Each paper firefly quadcopter has two wings, for looks only, so we need 6,000 a year. They must not choke the propellers, which draw air from above.

Datum: centre line, floor, and y rearward from the rotors' middle. Two 1 mm posts stand 4.3 and 18 mm out, from y −44.3 to −25. Each has a plain 1.0 mm slot, open to the rear, that ends at y −34.5, 55.8 mm up, and rises 10° toward the rear. The wing is pushed in from behind by hand.

On each side two propellers of 32.5 mm radius turn below it. The front axis is 57.1 mm out at y −40.3, the rear one 47.9 mm out at y 40.3, and their hubs reach 42 mm up. The craft must fit a tray, so keep within 100 mm of the centre line and 75 mm of height. Expect bumps and upside-down landings.

A wing straight out from the posts would lie over the front propeller. Between the two discs there is a gap about 16 mm wide, so I sweep the wing back at roughly 45°, across that gap. It then reaches about 7 mm into the front disc and 14 mm into the rear one. Eight cells cut through it look like veins, let air down and save weight.

The tip is 80 mm out. With the 10° rise it stands 67 mm up, inside the tray's height.

At the root two slots, 9 mm long, open at the front edge. They narrow to 0.85 mm at the end and pinch the posts, whose own slots are plain. The root spans both posts, which keeps the wing from drooping about one of them. In a bad landing it can slip out and be pushed home again.

Material is 1 mm card, to fit the posts, laser-cut because the cells would make a costly die. Turned over, the same plate is the other wing.

The model, in CadQuery:

```python
"""Wing, drawn flat, with x from the centre line. Its slots stop at y = 0, which on the craft is y -34.5, 55.8 mm up; from there y runs rearward along the 10 degree rise."""

import cadquery as cq

T = 1.0  # board, green on both faces, so a left piece is the right one turned over
SLOT = T  # guides the board without drag
THROAT, THROAT_L, THROAT_RAMP = 0.85, 1.5, 0.5  # in one plate of each crossing the slot's end pinches the other by 0.15
LEAD_IN = 0.4  # chamfer at each slot's mouth
INNER_X, OUTER_X = 4.3, 18
ABDOMEN_IN = 1
WING_SLOT = 9
WING_CELLS = [
    [(9.2, 5, 2.4), (29.3, 13.8, 1), (29.3, 18.6, 1), (17.6, 18.6, 1)],
    [(19.8, 21.1, 1), (30.2, 21.1, 1), (30.2, 24.3, 1), (22.4, 24.3, 1)],
    [(31.5, 14.9, 1), (45, 22.2, 1), (45, 24.3, 1), (38.3, 24.3, 1), (31.5, 20.2, 1)],
    [(25.2, 27.9, 1), (39.5, 27.9, 1), (48, 39.6, 1), (36, 39.6, 1)],
    [(41.6, 28, 1), (53.6, 28, 1), (47, 35.2, 1)],
    [(47.6, 36.4, 1), (55.5, 28.4, 1.2), (59, 39.9, 1), (50.2, 39.9, 1)],
    [(41, 43.3, 0.8), (58.8, 43.8, 1), (73.4, 59.9, 1), [(56, 54)]],
    [(62.9, 39.4, 1.2), (66.2, 39.6, 1.2), [(71.4, 47.2)], (75.3, 56.8, 1), (64.7, 46.6, 2)],
]


def card(*path):
    """A plate of one board's thickness, about its middle plane. (x, y) is a corner, (x, y, r) a rounded corner, and a list holds the points of a curve between two corners."""
    profile = cq.Workplane("XY").moveTo(*path[0][:2])
    between = []
    for p in [*path[1:], path[0]]:
        if isinstance(p, list):
            between = p
            continue
        if not between:
            profile = profile.lineTo(*p[:2])
        elif len(between) == 1:
            profile = profile.threePointArc(between[0], p[:2])
        else:
            profile = profile.spline([*between, p[:2]], includeCurrent=True)
        between = []
    plate = profile.close().extrude(T / 2, both=True)

    for p in path:
        if isinstance(p, tuple) and len(p) == 3:
            x, y, r = p
            plate = plate.edges("|Z").edges(cq.selectors.NearestToPointSelector((x, y, 0))).fillet(r)
    return plate


def slot(x, length):
    """A slot that stops at x, 0 and opens toward -y, with a lead-in at its mouth and a throat at its end."""
    side = [
        (THROAT / 2, 0),
        (THROAT / 2, -THROAT_L),
        (SLOT / 2, -THROAT_L - THROAT_RAMP),
        (SLOT / 2, LEAD_IN - length),
        (SLOT / 2 + LEAD_IN, -length),
        (SLOT / 2 + LEAD_IN, -length - 1),
    ]
    points = [(x - u, y) for u, y in side] + [(x + u, y) for u, y in reversed(side)]
    return cq.Workplane("XY").polyline(points).close().extrude(T / 2, both=True)


root_in, root_out = ABDOMEN_IN, OUTER_X + 3.8
wing = card(
    (root_in, -WING_SLOT, 2), (root_out, -WING_SLOT, 2), (root_out, 4.3),
    [(34, 10.4), (47, 17.9), (60, 28.6), (70, 39.2), (77, 50), (80, 58.8), (78.4, 62.6), (73.5, 63.7), (62, 61), (50, 55.6), (38, 46.8), (25, 34.3), (13.5, 20.4)],
    (4, 7.2), (root_in, 3, 5),
)
for cell in WING_CELLS:
    wing = wing.cut(card(*cell))
for x in (INNER_X, OUTER_X):
    wing = wing.cut(slot(x, WING_SLOT))

result = wing
```
